When a 7.2 kg robot mower runs into something at 0.36 m/s, a bar on the right half of its nose must move back and press a switch. The other half has a bar of its own. 20 a year; outdoors, up to 70 °C in the sun.

The nose wall is an arc of 210 mm radius. y is the distance from the mower's centreline; depths run rearward from the wall's face at that y.
- Guides through the wall: 8.6 mm wide, 6.6 mm high, from 77.7 mm above the ground. At y = 22 the guide is 20 mm deep, at y = 84 it is 44 mm deep. A third opening is at y = 57.
- Return springs, 4.5 mm across and 16 mm long as fitted, at y = 22 and 84, 91.5 mm above the ground, in bores that go 10.7 mm deep.
- Switch lever at y = 57, depth 14.9 mm. It switches after 2.1 mm and goes solid after 2.9 mm.
- Sonar and charging contacts begin 105 mm up.
- The blow must not reach the switch.

The bar is 5 mm thick and 18 mm high, follows the nose from 1° to 33°, and stays below sonar and contacts. It rests 4.3 mm off the wall. It ends 118 mm from the centreline, and the nose reaches 210 mm: what meets only the outer 92 mm presses no switch, and there the need is missed. The wheels' current shows a stall, but the two wheels stall only at 2 x 2.5 N m / 0.115 m = 43 N, 0.6 of the mower's weight of 71 N, and on wet grass they slip first. The nose wall must get a sealed contact strip at the bar's height, from 36° round to the side, clear of the bar's end and wired in parallel with the bar's switch.

Two tongues, 8 x 6 mm, slide in the guides with 0.3 mm of play a side. The outer one uses the full 44 mm, so that a glancing blow does not jam it. Each tongue's end has a pilot hole for a screw and washer, which stop the bar on its way out.

A plunger at y = 57 ends 1 mm short of the lever. The switch thus acts after 3.1 mm of travel and would go solid after 3.9 mm. Round the plunger a heel, 14 mm wide and 0.8 mm proud, lands on the wall after 3.5 mm, between the two. The wall takes the blow.

ASA bears the sun. The bar is printed flat, so that the layers run along bar and tongues. Shallow pockets, 1 mm deep at their middle, seat the springs. At y = 84 the bar's face slopes, and the pocket runs from 2.2 mm deep to nothing on the side of the centreline; there the bore in the wall keeps the spring in place.

The part in CadQuery (millimetres):

```python
"""Right bumper, drawn in its place on the mower: x points to the rear, y to the right, z up.
The origin is on the ground under the drive axle, 392 mm behind the tip of the nose wall."""

import math
import cadquery as cq

PILOT = 2.3
NOSE_X, NOSE_R = -182, 210  # the nose is a half circle
BAR_Z, BAR_T, BAR_SPAN, BAR_TRAVEL = (78, 96), 5, (1, 33), 3.5
BAR_GAP, HEEL_W = 4.3, 14  # the bar stands this far off the wall; a heel round the plunger is its stop, wherever it is hit
TONGUE_Y = (22, 84)
TONGUE = (8, 6)
GUIDE_L = dict(zip(TONGUE_Y, (20, 44)))  # the outer guide is long, so that a glancing hit does not jam the bar
SPRING_Z = 91.5
SPRING_D = 4.5
PLUNGER_Y = 57
SWITCH_X = -358
LEVER_TOP = 11.2
LEVER_GAP = 1


def polar(r, angle):
    return r * math.cos(math.radians(angle)), r * math.sin(math.radians(angle))


def nose(angle, r):
    """A point in plan, r from the centre of the nose; the angle counts from straight ahead to the right."""
    x, y = polar(r, 180 - angle)
    return NOSE_X + x, y


def nose_x(y):
    return NOSE_X - math.sqrt(NOSE_R**2 - y**2)


def block(x0, x1, y0, y1, z0, z1):
    return cq.Workplane("XY", origin=(x0, y0, z0)).box(x1 - x0, y1 - y0, z1 - z0, centered=False)


def rod(at, d, length):
    """A cylinder that runs to the rear from a point, or to the front if length is negative."""
    return cq.Workplane("YZ", origin=at).circle(d / 2).extrude(length)


def sector(start, end, height):
    """What lies between two angles on the nose."""
    points = [(NOSE_X, 0), *[nose(a, 3 * NOSE_R) for a in (end, (start + end) / 2, start)]]
    return cq.Workplane("XY").polyline(points).close().extrude(height)


def make_right_bumper():
    low, top = BAR_Z
    bar = (
        cq.Workplane("XY", origin=(NOSE_X - BAR_GAP, 0, low))
        .circle(NOSE_R + BAR_T)
        .circle(NOSE_R)
        .extrude(top - low)
        .intersect(sector(*BAR_SPAN, top + 1))
        .edges("|Z")
        .fillet(2.2)
        .faces(">Z")
        .edges()
        .chamfer(0.8)
    )

    # the heel lands on the wall before the switch's lever goes solid
    x = nose_x(PLUNGER_Y)
    heel = (
        cq.Workplane("XY", origin=(NOSE_X - BAR_TRAVEL, 0, low))
        .circle(NOSE_R + BAR_T / 2)
        .circle(NOSE_R)
        .extrude(top - low - 1)
        .intersect(block(x - HEEL_W, x + HEEL_W, PLUNGER_Y - HEEL_W / 2, PLUNGER_Y + HEEL_W / 2, low - 1, top))
    )
    bar = bar.union(heel)

    for y in (*TONGUE_Y, PLUNGER_Y):
        end = nose_x(y) + GUIDE_L[y] if y in TONGUE_Y else SWITCH_X - LEVER_TOP - LEVER_GAP
        tongue = block(nose_x(y) - BAR_GAP - 2.5, end, y - TONGUE[0] / 2, y + TONGUE[0] / 2, low, low + TONGUE[1])
        if y in TONGUE_Y:
            tongue = tongue.faces(">X").edges("|Z").chamfer(0.4)
        bar = bar.union(tongue)

    for y in TONGUE_Y:
        bar = bar.cut(rod((nose_x(y) + GUIDE_L[y], y, low + TONGUE[1] / 2), PILOT, -10))
        bar = bar.cut(rod((nose_x(y) - BAR_GAP - 1, y, SPRING_Z), SPRING_D + 0.7, 5))
    return bar


result = make_right_bumper()
```
